- Job: hold a wheel gearmotor in the side of a robotic mower's tub, carry the wheel's bearing and keep water out.
- Datum: the gearbox's front face, z outward along the shaft. The tub's mounting face lies in the same plane.
- Gearbox: 42 mm body, pilot 25 mm across and 2 mm high, four M3 threads on a 35 mm circle, 10 mm shaft journal.
- Tub: bore 42.8 mm at its mouth, in a 51 mm collar, with screw bosses for 3.5 mm screws at ±22, ±22 mm.
- To be housed: a 6900 bearing (10 × 22 × 6) and a lip seal 10 × 18 × 4.
- Room: the wheel's rim turns round it, 77 mm inside, and its hub starts at z 21.
- Loads: up to 70 N at the wheel's middle, z 24; 4.9 N·m of torque reaction.
- Hosed down, with wet grass all season.
- 30,000 a year.

Everything has to sit on one axis: pilot, bearing and seal. I mould the flange in glass-filled nylon for stiffness, with stock in the pilot and the bearing seat, and bore both in one chucking. The bearing seat is 21.96 mm, a light press, with about 3 mm of wall round it. Its middle lies at z 5, so the wheel's 70 N act on a lever of 19 mm, or 1.3 N·m.

The plate is 53 mm square and 4 mm thick. Its corner screws sit 31 mm from the axis and share the torque at 4.9 / 0.031 / 4 = 40 N each. They lie outside a face groove 1.5 mm deep for a 45 × 2 O-ring, so they need no seals. The gearbox screws lie inside it, and each gets a recess for a small O-ring. Beyond the bearing a throat of 15.8 mm leaves the inner ring free, and the lip seal presses in from outside.

The part in build123d (millimetres):

```python
"""Motor flange."""

from functools import cache
from math import copysign, cos, radians, tan
from build123d import *

DRAFT = tan(radians(0.7))
LAND = 2.8  # a press seat is straight for the length of its land
CLEAR = 3.9
RING_SEAT, RING_DEPTH = 6.6, 0.75  # for the O-ring 4 x 1 round each screw that passes a sealed wall
GEAR_PCD = 35
GEAR_PILOT = 25
FLANGE_T = 4
FLANGE_SCREW = 22
BEARING_SEAT, BEARING_Z0, BEARING_Z1 = 21.96, 2, 8  # for a 6900, bored after moulding


def bent(points, radii, closed=False):
    """Lines through the points, with an arc at each corner."""
    edges, last, first, n = [], None, None, len(points)
    for k, (point, radius) in enumerate(zip(points, radii)):
        start = end = point
        if radius and (closed or 0 < k < n - 1):
            a, b = (point - points[k - 1]).normalized(), (points[(k + 1) % n] - point).normalized()
            half = radians(a.get_angle(b)) / 2
            start, end = point - a * radius * tan(half), point + b * radius * tan(half)
            arc = Edge.make_three_point_arc(start, point + (b - a).normalized() * radius * (1 / cos(half) - 1), end)
        if last is None:
            first = start
        else:
            edges.append(Edge.make_line(last, start))
        if start is not end:
            edges.append(arc)
        last = end
    return Wire(edges + [Edge.make_line(last, first)] * closed)


def contour(corners, inset=0.0, z=0.0, plane=Plane.XY):
    """A face through corners (u, v[, radius]) at height z on the plane, its edges moved in by inset."""
    flat = [Vector(c[0], c[1], z) for c in corners]
    sense = copysign(1, sum(a.cross(b).Z for a, b in zip(flat, flat[1:] + flat[:1])))
    points, radii = [], []
    for k, corner in enumerate(corners):
        a, b = (flat[k] - flat[k - 1]).normalized(), (flat[(k + 1) % len(flat)] - flat[k]).normalized()
        points.append(plane.from_local_coords(flat[k] + Vector(-a.Y - b.Y, a.X + b.X) * (sense * inset / (1 + a.dot(b)))))
        radii.append(max(corner[2] - inset * copysign(1, sense * a.cross(b).Z), 0.5) if corner[2:] and corner[2] else 0)
    return Face(bent(points, radii, closed=True))


def tiers(corners, *levels, plane=Plane.XY):
    """Sections of one outline at levels (z, inset), for a ruled loft."""
    return [contour(corners, inset, z, plane) for z, inset in levels]


def profile(*corners):
    """A half section (r, z[, radius]), to be revolved about z."""
    return contour(corners, plane=Plane.XZ)


def seat(d, z0, z1, way=-1):
    """Corners of a round seat that is d across at z0 and for its land, and then narrows (way -1) or widens (1) toward z1."""
    return [(d / 2, z0), (d / 2, z0 + copysign(LAND, z1 - z0)), (d / 2 + way * DRAFT * (abs(z1 - z0) - LAND), z1)]


def pin(d, z0, z1):
    return Solid.make_cylinder(d / 2, abs(z1 - z0), Plane.XY.offset(min(z0, z1)))


def oblong(x0, x1, y0, y1, radius=0):
    return [(x0, y0, radius), (x1, y0, radius), (x1, y1, radius), (x0, y1, radius)]


def ring_seat(z, way):
    """The recess for a screw's O-ring, sunk up (1) or down (-1) from the face at z."""
    return pin(RING_SEAT, z - way, z + way * RING_DEPTH)


SIDES = (-1, 1)
FLANGE_SCREWS = [(u * FLANGE_SCREW, v * FLANGE_SCREW) for u in SIDES for v in SIDES]


@cache
def make_motor_flange():
    half = FLANGE_SCREW + 4.6
    with BuildPart() as flange:
        loft(tiers(oblong(-half, half, -half, half, 5), (0, 0), (FLANGE_T, 0.1)), ruled=True)
        revolve(profile((0, 1), (14.1, 1), (14, 12, 1.5), (11.6, 12), (11.5, 14.5), (0, 14.5)), Axis.Z)
        # Gearbox pilot, seat of a 6900 bearing, seat of the lip seal
        revolve(profile((0, -1), (GEAR_PILOT / 2 + 0.05, -1), (GEAR_PILOT / 2 + 0.05, BEARING_Z0), (BEARING_SEAT / 2 + 0.4, BEARING_Z0), (BEARING_SEAT / 2, BEARING_Z0 + 0.4),
                        (BEARING_SEAT / 2, BEARING_Z1), (7.9, BEARING_Z1), (7.9, 10.5), *seat(18, 10.5, 14.1, 1), (9.4, 14.5), (0, 14.5)), Axis.Z, mode=Mode.SUBTRACT)
        revolve(profile((22.3, -1), (25, -1), (25, 1.5), (22.3, 1.5)), Axis.Z, mode=Mode.SUBTRACT)  # O-ring 45 x 2
        with Locations(*FLANGE_SCREWS):
            Cylinder(CLEAR / 2, 12, mode=Mode.SUBTRACT)
        with PolarLocations(GEAR_PCD / 2, 4):
            Cylinder(1.7, 12, mode=Mode.SUBTRACT)
            add(ring_seat(0, 1), mode=Mode.SUBTRACT)
    return flange.part


result = make_motor_flange()
```
